This cap closes the rear of a hollow rotary drive and keeps spray off its brake and encoder. Heights are from the housing's shoulder, which is 100 across. A spigot of 77.96 stands 6 high, with three M3 threads pointing outward at 3, evenly spaced. Seen from the rear with the cable gland on the left, one of them points straight down. The joint and the outer screws are set in flange sealant. Inside, the encoder reaches 31.5. A tube of 20 turns in the middle and ends at 40, and needs a 20 x 28 x 4 shaft seal.

The end face also takes an M12 cable gland 32 from the axis and, opposite at 28, an M4 screw that holds the foot of a pipe swivel. On one of the two drives in each machine a sleeve of 84.2 bore is glued over the cap. That makes 24 caps a year.

The cap is round, needs a true seal seat, and two dozen a year is lathe work: 6061, turned in two set-ups and anodised.

The sleeve sets the outside at 84 and the spigot sets the bore at 78, which leaves a 3 mm wall. That is too thin for screws along the axis, so three M3 screws go in radially through the skirt.

The inside is 32 deep, half a millimetre over the encoder. The end wall is 6 thick, for two reasons. The seal's seat of 28 takes 4 of it, and the remaining 2, with a hole of 22, form the shoulder that the seal is pressed against. The gland also gets 6 mm of thread. The M4 is tapped straight through; on the drive without a swivel, a short screw has to close it. The whole cap is 38 long, so the tube stands 2 proud of the seal.

The model, in CadQuery:

```python
"""Module cover. The housing's shoulder lies at z = 100, and the cap's end face at z = 138."""

import cadquery as cq

CLEAR = {3: 3.4, 4: 4.5, 5: 5.5, 6: 6.6, 8: 9, 10: 11, 12: 13.5}
COVER_RADIALS = (30, 150, 270)
GLAND_AT = (-32, 0)
LUG_AT = (28, 0)
MODULE_LONG = 138
# Half the section as (radius, z)
MODULE_COVER = [
    (84 / 2, 100),
    (84 / 2, MODULE_LONG),
    (28 / 2, MODULE_LONG),
    (28 / 2, 134),
    (22 / 2, 134),
    (22 / 2, 132),
    (78 / 2, 132),
    (78 / 2, 100),
]
EDGE = 0.4

# The turned piece, with its square outer corners chamfered
cover = (
    cq.Workplane("XZ")
    .polyline(MODULE_COVER)
    .close()
    .revolve(360, (0, 0, 0), (0, 1, 0))
    .faces("<Z or >Z")
    .edges()
    .chamfer(EDGE)
    .edges(cq.selectors.RadiusNthSelector(0))
    .chamfer(EDGE)
)

# Gland and lug holes in the end face
cover = (
    cover.copyWorkplane(cq.Workplane("XY", origin=(0, 0, MODULE_LONG)))
    .pushPoints([GLAND_AT])
    .hole(12, 6)
    .pushPoints([LUG_AT])
    .hole(4, 6)
)

# Radial clearance holes for the M3 cover screws
clearance = cq.Workplane("YZ", origin=(42, 0, 103)).circle(CLEAR[3] / 2).extrude(-4)
for angle in COVER_RADIALS:
    cover = cover.cut(clearance.rotate((0, 0, 0), (0, 0, 1), angle))

result = cover
```
